Needed: the larger gear of a spur pair that slows a gear motor before a worm stage. The machine exercises knees, turns slowly and reverses all day. 300 a year, greased for life.

- Mating pinion: module 1, 27 teeth, 20° pressure angle, 41 mm centre distance.
- The ratio must be close to 2:1.
- Shaft: 7.98 mm diameter, 11 mm long, with a flat 3 mm from its axis over the full length.
- A fixed plate lies 1.65 mm below the start of this shaft length. The pinion's teeth run over the first 4 mm, close to the motor's bearing.
- Peak torque on this gear: 2.7 N m, either way.
- It must come off the shaft for service.

A 41 mm centre distance at module 1 means 82 teeth in all, so 55 here against the pinion's 27, a ratio of 2.04.

The toothed rim is 4 mm wide and lies at the plate end, in line with the pinion. Peak tooth force is 2.7 / 0.0275 = 98 N. With a form factor of about 0.41 that is 60 MPa at the root, low for C45. The teeth are cut 0.1 mm thin for backlash.

A 16 mm hub adds 7 mm, so the 8 mm bore uses the whole 11 mm of shaft. An M4 set screw in the middle of the hub presses on the flat. Medium-strength thread lock keeps it tight through the reversals, and still lets it out for service. From flat to hub surface is 5 mm, so a 5 mm screw ends flush. A 0.3 mm lead-in helps the gear onto the shaft.

The blank is turned, then hobbed.

CAD program (CadQuery, mm):

```python
"""Worm drive gear."""

import math
import cadquery as cq


def polar(radius, angle, about=(0, 0)):
    return about[0] + radius * math.cos(math.radians(angle)), about[1] + radius * math.sin(math.radians(angle))


BACKLASH = 0.1
PRESSURE_ANGLE = 20
SPUR_MODULE = 1
GEAR_TEETH = 55
SPUR_W = 4
SPUR_HUB_D = 16
SPUR_HUB_L = 7
SPUR_BORE = 8


def teeth(module, count):
    """An involute gear's outline, a tooth on +x."""
    pitch = module * count / 2
    base, root, tip = pitch * math.cos(math.radians(PRESSURE_ANGLE)), pitch - 1.25 * module, pitch + module
    involute = lambda r: math.degrees(math.sqrt((r / base) ** 2 - 1) - math.acos(base / r)) if r > base else 0
    half = lambda r: math.degrees((math.pi * module / 2 - BACKLASH) / 2 / pitch) + involute(pitch) - involute(r)
    outline = cq.Workplane("XY").moveTo(*polar(root, -half(root)))
    for k in range(count):
        turn = 360 * k / count
        outline = (
            outline
            .threePointArc(polar(pitch, turn - half(pitch)), polar(tip, turn - half(tip)))
            .lineTo(*polar(tip, turn + half(tip)))
            .threePointArc(polar(pitch, turn + half(pitch)), polar(root, turn + half(root)))
        )
        if k < count - 1:
            outline = outline.lineTo(*polar(root, turn + 360 / count - half(root)))
    return outline.close()


hub = cq.Workplane("XY").circle(SPUR_HUB_D / 2).extrude(SPUR_W + SPUR_HUB_L)
screw_hole = (
    cq.Workplane("YZ", origin=(0, 0, SPUR_W + SPUR_HUB_L / 2))
    .circle(4 / 2)
    .extrude(SPUR_HUB_D / 2)
)

gear = (
    teeth(SPUR_MODULE, GEAR_TEETH)
    .extrude(SPUR_W)
    .union(hub)
    .cut(screw_hole)
    .faces(">Z")
    .workplane(origin=(0, 0, 0))
    .hole(SPUR_BORE)
)

# lead-in at the bore's lower mouth
gear = gear.edges(
    cq.selectors.BoxSelector(
        (-SPUR_BORE / 2 - 1, -SPUR_BORE / 2 - 1, -1),
        (SPUR_BORE / 2 + 1, SPUR_BORE / 2 + 1, 1),
        boundingbox=True,
    )
).chamfer(0.3)

result = gear
```
